Design the piece that seats a sloping tail fin on an aircraft's round left boom. x is along the boom, forward positive; y runs from the boom's axis up the fin.

Boom: 48 mm across, drilled for two M5 bolts along y at x -1540 and -1672, with heads on its far side. A 14 mm hole at x -1640 faces the fin; a 3 mm servo lead comes out of it and must not chafe.

Fin: its root face is at y 55, with a 274 mm chord from x -1486 to -1760. A 12 mm spar tube at x -1598 reaches down to y 31. A 3 mm hinge rod at x -1700 starts at y 24; it must be locked here, and be drawn out by its M3 thread when the boom is off.

The fin's air load is 70 N, 313 from the boom's axis. It lives in rain and sun. 40 a year.

A round saddle has to blend into a thin aerofoil, with pockets inside. Sintered PA12 makes that in one piece, and paint covers it.

The saddle is about 305 long with a 3 mm wall and wraps 112 degrees of the boom. Its edges end in lands of 2 mm, because a wrap that faded out would leave a feather edge.

The side load makes 70 x 313 = 22 N m about the boom's axis. A round saddle can't prop itself against that, since it would turn on the round boom, so the bolts must hold it by their shanks. At the boom's surface, 24 mm out, that is 0.91 kN, or 460 N across each bolt. I set the bolts in 6 mm holes for M5 brass inserts 10 long, where this presses the nylon with 460 / (6 x 10) = 8 MPa on average; it yields at some 45. The body is hollow with 3 mm walls, but solid round the bolts and the spar, whose socket is 24 deep.

A 13.4 mm spigot enters the boom's hole, and its 9 mm bore keeps the lead off the metal. For the rod there is a 6 mm well for a threaded puller and a cross hole for a set screw's insert.

The model, in build123d:

```python
"""Left fin foot. It is mirrored at the end, so in the result the fin's side lies toward -y, and not +y as in the brief."""

import math
from functools import cache
from itertools import pairwise
from typing import NamedTuple
from build123d import *

LEFT = 1
BOND = 0.1  # glue line
PLY = 4
THICK_PLY = 6


class Blade(NamedTuple):
    """Section of a control surface: its hinge axis, nose radius, chord behind the hinge and droop."""
    x: float
    z: float
    radius: float
    chord: float
    droop: float


class Panel(NamedTuple):
    """A lifting panel, with its span along y. A foil is the control points of its upper and lower face."""
    root: float
    tip: float
    root_foil: tuple
    tip_foil: tuple
    blade: Blade
    ribs: tuple  # y of each rib's middle
    webs: dict  # name: x, thickness, outer end
    tubes: tuple  # x, z, diameter, outer end
    lightening: tuple  # x of each long hole's two centres
    ways: tuple  # x and radius of the round holes for leads
    cover_x: float


BLADE_SKIN = 1
ROOT_FOIL = (((0, 582), (-2, 606), (-62, 643), (-180, 621.4), (-282, 593.8)), ((0, 582), (-1, 566), (-45, 553), (-170, 566), (-279, 568.1)))
TIP_FOIL = (((-122, 582), (-123, 595), (-156, 609), (-235, 606.5), (-282, 593.8)), ((-122, 582), (-123, 572), (-148, 563), (-220, 568), (-279, 568.1)))
FIN_ROOT = ((-1486, 0), (-1487, 12), (-1540, 23), (-1625, 18.4), (-1694, 9.8))
FIN_TIP = ((-1572, 0), (-1573, 8), (-1598, 15), (-1655, 14.7), (-1694, 9.8))
WING_BLADE = Blade(-287, 580, 12, 88, 8)
TAIL_BLADE = Blade(-1700, 0, 9, 60, 0)  # of even chord, so that it rolls from one sheet
BOOM_Y = 670
BOOM_D = 48
PYLON_WIDTH = 12
SPAR_X = -128
SPAR_Z = 588
SLEEVE = (38, 0.8)
SPAR_TUBE = (30, 2.5)
REAR_JOINER_X, REAR_JOINER_Z, REAR_JOINER, REAR_SLEEVE, REAR_JOINER_END = -254, 584, (14, 1.5), (16, 0.8), 721.7
SPAR_END = 1500
FIN_SPAR_X, FIN_SPAR, FIN_SOCKET = -1598, (12, 1), 12
INNER_ROOT, INNER_TIP, OUTER_ROOT, OUTER_TIP = 128, BOOM_Y - PYLON_WIDTH / 2, BOOM_Y + PYLON_WIDTH / 2, 2020
FIN_FOOT = 55
FIN_HEAD = 605
FRONT_WEB, MAIN_WEB, REAR_WEB = SPAR_X + 25, SPAR_X - 26, (-271, PLY)
LEAD_WAYS = ((-176, 9), (-213, 10))
PANELS = {  # ribs, webs and tubes
    "inner wing": Panel(INNER_ROOT, INNER_TIP, ROOT_FOIL, ROOT_FOIL, WING_BLADE, (148, 252, 356, 444, 553, 662),
                        {"front": (FRONT_WEB, PLY, INNER_TIP), "main": (MAIN_WEB, THICK_PLY, INNER_TIP), "rear": (*REAR_WEB, INNER_TIP)},
                        ((SPAR_X, SPAR_Z, SLEEVE[0], INNER_TIP), (REAR_JOINER_X, REAR_JOINER_Z, REAR_SLEEVE[0], INNER_TIP)),
                        ((-34, -76),), LEAD_WAYS, -202),
    "outer wing": Panel(OUTER_ROOT, OUTER_TIP, ROOT_FOIL, TIP_FOIL, WING_BLADE, (678, 720, 928, 1016, 1252, 1498, 1586, 1800, 2018),
                        {"front": (FRONT_WEB, PLY, 1254), "main": (MAIN_WEB, THICK_PLY, OUTER_TIP), "rear": (*REAR_WEB, OUTER_TIP)},
                        ((SPAR_X, SPAR_Z, SPAR_TUBE[0], SPAR_END), (REAR_JOINER_X, REAR_JOINER_Z, REAR_JOINER[0], REAR_JOINER_END)),
                        (), LEAD_WAYS, -202),
    "fin": Panel(FIN_FOOT, FIN_HEAD, (FIN_ROOT, tuple((x, -z) for x, z in FIN_ROOT)), (FIN_TIP, tuple((x, -z) for x, z in FIN_TIP)), TAIL_BLADE, (57, 142, 230, 420, 603),
                 {"rear": (-1687, PLY, FIN_HEAD)}, ((FIN_SPAR_X, 0, FIN_SPAR[0], FIN_HEAD),), ((-1624, -1664),), (), -1641),
}
HINGE_ROD = 3
HINGE_PLAY = 0.3
ROD_THREAD, PULLER_D = 6, 6  # the threaded end of a rod, and the room round it for an M3 sleeve that draws it out
FOOT_LOCK_Y = 46
FOOT_FROM, FOOT_TO, FOOT_WALL, FOOT_ARC, FOOT_BOLTS, FOOT_LEAD_X = -1772, -1466, 3, 112, (-1540, -1672), -1640
FOOT_LIP = 2  # the land in which the saddle ends on each side of the boom, in place of a feather edge
FOOT_LEAD_HOLE, FOOT_LEAD_BORE = 14, 9  # a spigot of the foot lines the boom's hole


def sin(degrees):
    return math.sin(math.radians(degrees))


def cos(degrees):
    return math.cos(math.radians(degrees))


def spline(points):
    return Edge.make_spline([Vector(p) for p in points], parameters=list(range(len(points))))


def closed(*runs):
    """A loop of splines (lists of points) and straights, which fill the gaps between them and pass through single points."""
    runs = [[Vector(p) for p in run] for run in runs]
    edges = []
    for run, following in zip(runs, runs[1:] + runs[:1]):
        if len(run) > 1:
            edges.append(spline(run))
        if (run[-1] - following[0]).length > 1e-6:
            edges.append(Edge.make_line(run[-1], following[0]))
    return Wire(edges)


def rod(diameter, start, end):
    start, end = Vector(start), Vector(end)
    return Solid.make_cylinder(diameter / 2, (end - start).length, Plane(start, z_dir=end - start))


def block(x0, x1, y0, y1, z0, z1):
    return Solid.make_box(x1 - x0, y1 - y0, z1 - z0, Plane((x0, y0, z0)))


def turned(profile):
    """A body of revolution about z from its (radius, z) corners."""
    with BuildPart() as part:
        with BuildSketch(Plane.XZ):
            Polygon(*profile, align=None)
        revolve(axis=Axis.Z)
    return part.part


def bezier(points, t):
    while len(points) > 1:
        points = [a + (b - a) * t for a, b in pairwise(points)]
    return points[0]


def foil_point(name, y, t, upper, wall):
    """A point of one face of a panel's fixed part, a wall's thickness under the outside: t runs from the nose (0) back (1)."""
    panel, ends = PANELS[name], []
    for foil_ends in (panel.root_foil, panel.tip_foil):
        controls = [Vector(p) for p in foil_ends[not upper]]
        along = bezier([b - a for a, b in pairwise(controls)], t).normalized()
        normal = Vector(-along.Y, along.X) * (1 if upper else -1)
        way = Vector(normal.X * (t < 1), normal.Y * (t > 0))
        ends.append(bezier(controls, t) + way * (wall / way.dot(normal)))
    point = ends[0] + (ends[1] - ends[0]) * ((y - panel.root) / (panel.tip - panel.root))
    return Vector(point.X, y, point.Y)


def foil(name, y, wall=0.0):
    """The upper and the lower face at y, each from the nose back."""
    nose = foil_point(name, y, 0, True, wall)
    return [[nose, *(foil_point(name, y, k / 14, upper, wall) for k in range(1, 15))] for upper in (True, False)]


def wedge_angle(blade):
    return math.degrees(math.asin((blade.radius - BLADE_SKIN - BOND / 2) / blade.chord))


def blade_place(blade, y):
    return Pos(blade.x, y, blade.z) * Rot(0, -blade.droop, 0)


def trailing_edge(blade, y, wall=0.0):
    """The upper and the lower corner of the trailing edge, or of the room inside it."""
    chord = blade.chord - wall / sin(wedge_angle(blade))
    return [(blade_place(blade, y) * Pos(-chord, 0, side * BLADE_SKIN)).position for side in (1, -1)]


def whole_section(name, y, wall=0.0, move=lambda point: point):
    """The outline from the nose to the trailing edge."""
    upper, lower = foil(name, y, wall)
    top, bottom = trailing_edge(PANELS[name].blade, y, wall)
    return closed(*[[move(p) for p in run] for run in (upper, [top], [bottom], lower[::-1])])


def fixed_section(name, y, wall):
    upper, lower = foil(name, y, wall)
    return closed(upper, lower[::-1])


def spanwise(x, z, diameter, start, end):
    return rod(diameter, (x, start, z), (x, end, z))


def rod_seat(blade, start, end):
    return spanwise(blade.x, blade.z, HINGE_ROD + HINGE_PLAY, start, end)


def puller_room(blade, y, way):
    """Round a hinge rod's threaded end. Its floor is a funnel."""
    radius, depth = PULLER_D / 2, ROD_THREAD + 1
    return Plane((blade.x, y, blade.z), z_dir=(0, way, 0)) * turned([(0, -1), (radius, -1), (radius, depth), (0, depth + radius)])


def lock_hole(blade, y):
    """For the insert of the set screw under a hinge rod."""
    return rod(4, (blade.x, y, blade.z), (blade.x, y, blade.z - 20))


@cache
def fin_foot():
    """Sits on the boom, whose axis is x here, and carries a fin."""
    def section(y, ahead, fatter):
        nose, tail = FIN_ROOT[0][0], TAIL_BLADE.x - TAIL_BLADE.chord
        return whole_section("fin", FIN_FOOT, 0, lambda p: Vector(p.X + ahead * (p.X - tail) / (nose - tail), y, p.Z * fatter))

    radius = BOOM_D / 2 + BOND / 2
    with BuildPart() as saddle:
        add(rod(2 * (radius + FOOT_WALL), (FOOT_FROM, 0, 0), (FOOT_TO, 0, 0)))
        with BuildSketch(Plane.XZ):
            with Locations(((FOOT_FROM + FOOT_TO) / 2, 0)):
                RectangleRounded(FOOT_TO - FOOT_FROM - 1, 2 * (radius * sin(FOOT_ARC / 2) + FOOT_LIP), 20)
        extrude(amount=-BOOM_D, mode=Mode.INTERSECT)
        split(bisect_by=Plane.ZX.offset(radius * cos(FOOT_ARC / 2)))
    with BuildPart() as pocket:
        extrude(Face(fixed_section("fin", FIN_FOOT + 1, 3)), amount=FIN_FOOT + 1 - radius - FOOT_WALL - 1, dir=(0, -1, 0))
        add([block(x - 8, x + 8, 0, 60, -30, 30) for x in (*FOOT_BOLTS, FIN_SPAR_X)], mode=Mode.SUBTRACT)
        add(block(-1720, FOOT_BOLTS[1], 0, 60, -30, 30), mode=Mode.SUBTRACT)
    with BuildPart() as foot:
        add(Solid.make_loft([section(15, 15, 1.14), section(36, 5, 1.04), section(FIN_FOOT, 0, 1)]))
        add(saddle.part)
        add(rod(2 * radius, (FOOT_FROM - 5, 0, 0), (FOOT_TO + 5, 0, 0)), mode=Mode.SUBTRACT)
        add(pocket.part, mode=Mode.SUBTRACT)
        add([spanwise(x, 0, 6, 0, radius + 14) for x in FOOT_BOLTS], mode=Mode.SUBTRACT)
        add(spanwise(FOOT_LEAD_X, 0, FOOT_LEAD_HOLE - 0.6, radius - 4, radius + 1))
        add([spanwise(FOOT_LEAD_X, 0, FOOT_LEAD_BORE, 0, 40), spanwise(FIN_SPAR_X, 0, FIN_SPAR[0] + 2 * BOND, FIN_FOOT - 2 * FIN_SOCKET, 60)], mode=Mode.SUBTRACT)
        add([rod_seat(TAIL_BLADE, 0, 60), puller_room(TAIL_BLADE, radius, 1), lock_hole(TAIL_BLADE, FOOT_LOCK_Y)], mode=Mode.SUBTRACT)
    return foot.part


hand = -LEFT
part = fin_foot()
hand = hand

result = part if hand > 0 else mirror(part, about=Plane.XZ)
```
